The silver frame around a toy drone's camera window is what the buyer sees first, so it must sit straight. It is glued to a flat face of 19.2 x 14.4 mm, 10.3 mm ahead of the camera's tilt axis, around a recess of 13.4 x 8.6 mm whose view must stay free. From the centre of that face, holes of 1.25 mm lie at (4, 5.5), (4, -5.5) and (-4, 5.5). At (-4, -5.5) there is a slot of 1.25 x 1.5 mm that points at the first hole. The distances between features on the two mouldings scatter by ±0.11 mm. The camera swings to look straight down, with the floor 20 mm below its axis. Yearly need is 300,000.

An ABS moulding 1.2 mm thick is sprayed silver; it is cheap, and the paint needs no metal part beneath. The outline follows the camera's face, and the window opens forward at 3° so that it does not cut into the view. With the frame on, the camera's lower corner swings about 13.6 mm from the axis and clears the floor by 6 mm.

Four close pegs would jam, because the spacing scatters by ±0.11 mm. Only two pegs locate, both 1.2 mm: one in the round hole at (4, 5.5), one in the slot. They stand 13.6 mm apart on the diagonal, so 0.05 mm of play turns the frame by only 0.2°. Along the diagonal they accept (0.05 + 0.30) / 2 = ±0.175 mm.

The other two pegs are 1.0 mm and stand clear in their holes as glue anchors. A row of 13 shallow slots decorates the lower edge.

The part in FreeCAD (millimetres):

```python
"""Camera bezel, drawn about the camera's tilt axis, 10.3 mm behind the glued face; +z looks forward and +y is up."""

import math
import FreeCAD as App
import Part
from FreeCAD import Vector

DRAFT = 1.0
CAMERA_W = 19.6
CAMERA_H = 14.8
CAMERA_R = 2.8
CAMERA_FACE = 10.3
BEZEL_T = 1.2
WINDOW = (13.4, 8.6)
BEZEL_SLOTS, BEZEL_SLOT, BEZEL_SLOT_PITCH, BEZEL_SLOT_Y, BEZEL_SLOT_DEPTH = 13, (0.6, 1.3), 1.15, -5.8, 0.25
BEZEL_PEG, BEZEL_SLIM_PEG, BEZEL_PEG_L, BEZEL_PEG_X, BEZEL_PEG_Y = 1.2, 1, 1.6, 4, 5.5
PEG_LEAD_IN = 0.2


def tan(degrees):
    return math.tan(math.radians(degrees))


def plan(width, length, r, z=0, inset=0):
    """The wire of a centred rectangle with rounded corners, at height z and moved in by inset."""
    x, y = width / 2 - r, length / 2 - r
    corners = [(x, y, 0), (-x, y, 90), (-x, -y, 180), (x, -y, 270)]
    arcs = [Part.makeCircle(r - inset, Vector(cx, cy, z), Vector(0, 0, 1), start, start + 90) for cx, cy, start in corners]
    edges = []
    for arc, following in zip(arcs, arcs[1:] + arcs[:1]):
        edges += [arc, Part.makeLine(arc.Vertexes[-1].Point, following.Vertexes[0].Point)]
    return Part.Wire(edges)


def prism(width, length, r, z0, z1, draft=DRAFT, inset=0):
    """A rounded rectangle drawn from z0 to z1, narrowing on the way by its draft."""
    return Part.makeLoft([plan(width, length, r, z0, inset), plan(width, length, r, z1, inset + abs(z1 - z0) * tan(draft))], True, True)


bezel = prism(CAMERA_W, CAMERA_H, CAMERA_R, CAMERA_FACE, CAMERA_FACE + BEZEL_T, 3, CAMERA_FACE * tan(DRAFT))
bezel = bezel.cut(prism(*WINDOW, 1.3, CAMERA_FACE, CAMERA_FACE + BEZEL_T, -3))

slots = []
for k in range(BEZEL_SLOTS):
    x = (k - (BEZEL_SLOTS - 1) / 2) * BEZEL_SLOT_PITCH
    corner = Vector(x - BEZEL_SLOT[0] / 2, BEZEL_SLOT_Y - BEZEL_SLOT[1] / 2, CAMERA_FACE + BEZEL_T - BEZEL_SLOT_DEPTH)
    slots.append(Part.makeBox(*BEZEL_SLOT, BEZEL_SLOT_DEPTH, corner))
bezel = bezel.cut(slots)

tip = CAMERA_FACE - BEZEL_PEG_L
pegs = []
for side in (1, -1):
    for d, x in ((BEZEL_PEG, BEZEL_PEG_X), (BEZEL_SLIM_PEG, -BEZEL_PEG_X)):
        at = Vector(side * x, side * BEZEL_PEG_Y, tip)
        pegs.append(Part.makeCone((d - PEG_LEAD_IN) / 2, d / 2, PEG_LEAD_IN, at))
        pegs.append(Part.makeCylinder(d / 2, BEZEL_PEG_L - PEG_LEAD_IN, at + Vector(0, 0, PEG_LEAD_IN)))

result = bezel.multiFuse(pegs).removeSplitter()
Part.show(result)
```
